A lifting cylinder hangs between two hinge pins, and each pin end needs a retainer that also clamps the fork. The pin is 30 mm in diameter and sits in a 30 mm hole through a 12 mm fork plate. It is cut short, so its end lies 0 to 3 mm below the plate's outer face. An M16 bolt, 24 mm across flats, screws into the pin's end on its axis; fully tightened it pulls with about 70 kN. The retainer lies between bolt head and fork plate, and must bridge the hole without touching the pin. The smaller of the fork plates ends 35 mm from the pin's axis, so stay inside that. Dry, dusty workshop; 240 a year.

This is a thick washer that works as a small bridge: the bolt head presses inside a 30 mm hole, and the fork plate carries outside it. An ordinary washer would dish into the hole.

I turn it from C45 bar, 50 mm in diameter and 8 mm thick, with a 17.5 mm bore for the M16 bolt. Shear round the bolt head is 70,000 / (π × 24 × 8) = 116 MPa, and C45 yields in shear at about 175 MPa. Bending is the harder test. The head presses at a radius of about 10 mm and the hole's edge carries at 15 mm, so each radial section takes 70,000 × 5 / (2π) = 55,700 N mm. That section is 16.25 mm wide and 8 mm thick, and with a yield point of 305 MPa it yields right through only at 305 × 16.25 × 8² / 4 = 79,300 N mm, 1.4 times as much. So the bore's edge yields a little at the first tightening, but the plate doesn't fold into the hole. The 50 mm diameter leaves a ring 9 mm wide on the fork plate, inside the chamfer, at about 63 MPa of pressure on average, more at the hole's edge, and keeps 10 mm inside the plate's edge.

All edges have a 1 mm chamfer. Both faces are alike, so it can't be fitted the wrong way round.

The part in build123d (millimetres):

```python
"""Pin plate."""

import math
from build123d import *

CLEAR = {4: 4.5, 5: 5.5, 6: 6.6, 8: 9, 10: 11, 12: 13.5, 16: 17.5, 20: 22}
PIN_WASHER, PIN_PLATE_T = (17, 50, 3), 8  # ISO 7093 M16


def chamfered(profile):
    """A closed profile of (radius, height) points; a third number chamfers that corner."""
    points = []
    for before, here, after in zip(profile[-1:] + profile[:-1], profile, profile[1:] + profile[:1]):
        if len(here) == 2:
            points.append(here)
            continue
        for other in (before, after):
            share = here[2] / math.dist(here[:2], other[:2])
            points.append((here[0] + (other[0] - here[0]) * share, here[1] + (other[1] - here[1]) * share))
    return points


def half_section(profile):
    with BuildSketch(Plane.XZ) as section:
        with BuildLine():
            Polyline(*chamfered(profile), close=True)
        make_face()
    return section.sketch


def ring_profile(bore, outside, length, edge=0.5):
    return [(bore / 2, 0, edge), (outside / 2, 0, edge), (outside / 2, length, edge), (bore / 2, length, edge)]


PIN_PLATE = ring_profile(CLEAR[16], PIN_WASHER[1], PIN_PLATE_T, 1)
profile = PIN_PLATE

with BuildPart() as piece:
    revolve(half_section(profile), Axis.Z)

result = piece.part
```
